Between two lock cylinders runs the piece that holds a swinghandle's lever shut: either key draws it down, a spring returns it, and the lever must be able to push it aside when slammed. On the centre line, from a point midway between and 9.4 mm below the cylinder axes (y up, z out from the door), the lever's 5 mm catch pin lies across at y 38.3, z 9.2 and pulls outward with 1,000 N; the dish backs the slide at z 23.1 up to y 32 and stops it at y 33 below z 11.5. The cams, 6.5 mm thick round z 0.3, end their quarter turn with their lower edge at y 6.9; a 3 mm guide pin crosses at y 3, z -6.5, a 5.4 mm spring pushes up at z 12 from y -7.6 and is 24 mm long when fitted, the channel is 6.4 mm wide, a 5.5 mm screw head at y 0 reaches into it from the front down to z 21.8, and 20,000 are made yearly.

All its work lies in one plane, so it is a single outline 5.5 mm thick, pressed and sintered in steel and hardened for the rubbing at nose and tail.

The nose reaches 3.2 mm past the catch pin's centre. The tail gives the cam a stroke of 6.5 mm, which leaves 6.5 - 3.2 - 2.5 = 0.8 mm clear of the pin. A 30 degree ramp on the nose's front turns the slamming pin's push into sliding.

The nose is 11.2 mm deep. At its root, 6.8 mm from the pin, it bends with 6,800 / (5.5 × 11.2² / 6) = 59 MPa.

At the foot a fork 3.2 mm wide runs on the guide pin, and its closed end stops the stroke and so the key. A 6 mm notch holds the spring. An 8 mm hole makes the slide lighter, so that a knock is less likely to throw it back.

The part in CadQuery (millimetres):

```python
"""Slide. Its x is the brief's y plus 30 and its y the brief's z"""

from math import radians, tan
import cadquery as cq

COVER_Y = 30
CYLINDER_A = 30
CAM_W = 5
CYLINDER_Y = COVER_Y + 9.4
LIP_Z = 30.8
END_PLAY = 0.5
CYLINDER_Z = LIP_Z - END_PLAY  # face of the lock cylinders
CAM_Z = CYLINDER_Z - CYLINDER_A
CAM_ROOM_Z = CAM_Z + 4
PIN_D = 5
GUIDE_D = 3
CATCH_Y, CATCH_Z = COVER_Y + 38.3, 9.2
SLIDE_T, STROKE, NOSE_H, RAMP, PLAY = 5.5, 6.5, 11.2, 30, 0.2
OVERLAP = 3.2  # of the nose, past the crown of the catch pin
NOSE_Y, NOSE_Z = CATCH_Y + OVERLAP, CATCH_Z + PIN_D / 2 + 0.05
GUIDE_Y, GUIDE_Z, FOOT_Y, TAIL = COVER_Y + 3, -6.5, COVER_Y + 1.3, 4.5
LEDGE = 2
NOTCH_Y, NOTCH_Z, NOTCH_W = COVER_Y + 16.4, 12, 6
SILL_Y = COVER_Y + 33
BRIDGE_Y = COVER_Y + 25

pad, ramp = CYLINDER_Y - CAM_W / 2 + STROKE, (NOSE_H - 1) * tan(radians(RAMP))
back, front, below, above = GUIDE_Z - TAIL, NOSE_Z + NOSE_H, NOTCH_Z - NOTCH_W / 2, NOTCH_Z + NOTCH_W / 2
plan = [
    (FOOT_Y, back), (pad, back), (pad, CAM_ROOM_Z), (SILL_Y + 0.05, NOSE_Z - 4.5), (SILL_Y + 0.05, NOSE_Z - 2.5), (SILL_Y - 1.5, NOSE_Z),
    (NOSE_Y, NOSE_Z), (NOSE_Y, NOSE_Z + 1), (NOSE_Y - ramp, front), (BRIDGE_Y, front), (FOOT_Y + LEDGE, above + 2.5), (FOOT_Y + LEDGE, above),
    (NOTCH_Y, above), (NOTCH_Y, below), (FOOT_Y, below),
]
slide = (
    cq.Workplane("XY")
    .polyline(plan).close()
    .extrude(SLIDE_T / 2, both=True)
    .edges("|Z").fillet(0.5)
)
# fork on the guide pin, whose end stops the key
fork = (
    cq.Workplane("XY")
    .center(GUIDE_Y, GUIDE_Z)
    .slot2D(2 * STROKE + GUIDE_D + 0.04, GUIDE_D + PLAY)
    .extrude(SLIDE_T, both=True)
)
window = (
    cq.Workplane("XY")
    .center((NOTCH_Y + SILL_Y) / 2, above)
    .circle(4)
    .extrude(SLIDE_T, both=True)
)

result = slide.cut(fork).cut(window)
```
